This journal carries the right end of a tilting camera cradle on an inspection gantry. Measured from the cradle cheek's outer face, a split block with a Ø25 H7 seat clamps it between 97.5 and 122.5 mm. The cheek has a Ø16 locating hole, 3.5 mm deep, and four M6 threads on a 44 mm circle, with nothing else within 40 mm of the axis. An 8 x 20 mm dowel must stand 6 mm out of the journal at 110 mm, midway between two of the threads, to meet the block's ±30° stops. The journal turns only while the cradle is being set, above open wafers; it then sees about 105 N across it and 15 N m about its axis. 150 are needed a year.

The block and the cheek lie almost 100 mm apart, so the stub is a long journal with a flange, turned in one piece so that the locating spigot and the journal share an axis. I use 304, passivated: there is no coating to flake over the wafers or to alter the fit.

The journal is Ø24.96, which turns freely in the slack seat, and ends 123.5 mm from the cheek, 1 mm past the block. With 105 N at the cheek, bending at the block's face is 105 x 97.5 = 10.2 N m, or 7 MPa.

The Ø60 x 9 flange takes four M6 screws. A 2 mm fillet at its root ends 1.5 mm short of their washers. The Ø16 spigot is 3 mm long, so the flange seats before the spigot bottoms.

The dowel's seat is reamed 0.02 mm under size and 14.5 mm deep. At the stop, 15 N m acts 15.5 mm out, which puts 970 N on the pin, or 19 MPa in shear.

CAD program (FreeCAD, mm):

```python
"""Cradle stub."""

import math

import FreeCAD as App
import Part
from FreeCAD import Vector

PROFILE = 40
HALF = PROFILE / 2
WIDTH = 840
POST_X = WIDTH / 2 - HALF
PIVOT_D = 25
PIVOT_PLAY = 0.04
BLOCK_T = 25
STUB_END = POST_X + BLOCK_T / 2 + 1
PIN_D = 8
PIN_PROUD = 6
CRADLE_PIN_L = 20
PIN_ROOM = 0.5
BAR_L = 560
CHEEK_T = 10
FLANGE_D, FLANGE_T, FLANGE_PCD, FLANGE_R, STUB_CHAMFER = 60, 9, 44, 2, 0.5
SPIGOT_D = 16
SPIGOT_L = 3
CLEAR = {3: 3.4, 4: 4.5, 5: 5.5, 6: 6.6, 8: 9}
PRESS = 0.02  # interference of pins in their reamed seats
DRILL_POINT = 0.3  # its height, in diameters


def drilled(d, depth, start, direction):
    """Blind hole from start along direction, with the drill's point."""
    hole = Part.makeCylinder(d / 2, depth, start, direction)
    point = Part.makeCone(d / 2, 0, DRILL_POINT * d, start + direction * depth, direction)
    return hole.fuse(point).removeSplitter()


def pin_seat(stub_length, pin_length):
    """The reamed hole for a stub's stop pin, which points along +x."""
    start = Vector(PIVOT_D / 2, 0, stub_length - (STUB_END - POST_X))
    return drilled(PIN_D - PRESS, pin_length - PIN_PROUD + PIN_ROOM, start, Vector(-1, 0, 0))


CRADLE_STUB_L = STUB_END - BAR_L / 2 - CHEEK_T


def circles(shape, radius, z):
    """The circular edges of this radius at height z."""
    return [
        e for e in shape.Edges
        if isinstance(e.Curve, Part.Circle)
        and abs(e.Curve.Radius - radius) < 1e-4
        and abs(e.Curve.Center.z - z) < 1e-4
    ]


def flanged_stub():
    stub_r = (PIVOT_D - PIVOT_PLAY) / 2
    spigot_r = (SPIGOT_D - PIVOT_PLAY) / 2
    flange = Part.makeCylinder(FLANGE_D / 2, FLANGE_T)
    stub = Part.makeCylinder(stub_r, CRADLE_STUB_L)
    spigot = Part.makeCylinder(spigot_r, SPIGOT_L, Vector(0, 0, -SPIGOT_L))
    body = flange.multiFuse([stub, spigot]).removeSplitter()

    rims = (
        circles(body, spigot_r, -SPIGOT_L)
        + circles(body, FLANGE_D / 2, FLANGE_T)
        + circles(body, stub_r, CRADLE_STUB_L)
    )
    body = body.makeChamfer(STUB_CHAMFER, rims)
    body = body.makeFillet(FLANGE_R, circles(body, stub_r, FLANGE_T))

    holes = []
    for i in range(4):
        a = math.radians(45 + 90 * i)
        start = Vector(FLANGE_PCD / 2 * math.cos(a), FLANGE_PCD / 2 * math.sin(a), -1)
        holes.append(Part.makeCylinder(CLEAR[6] / 2, FLANGE_T + 2, start))
    return body.cut(holes)


result = flanged_stub().cut(pin_seat(CRADLE_STUB_L, CRADLE_PIN_L))
Part.show(result)
```
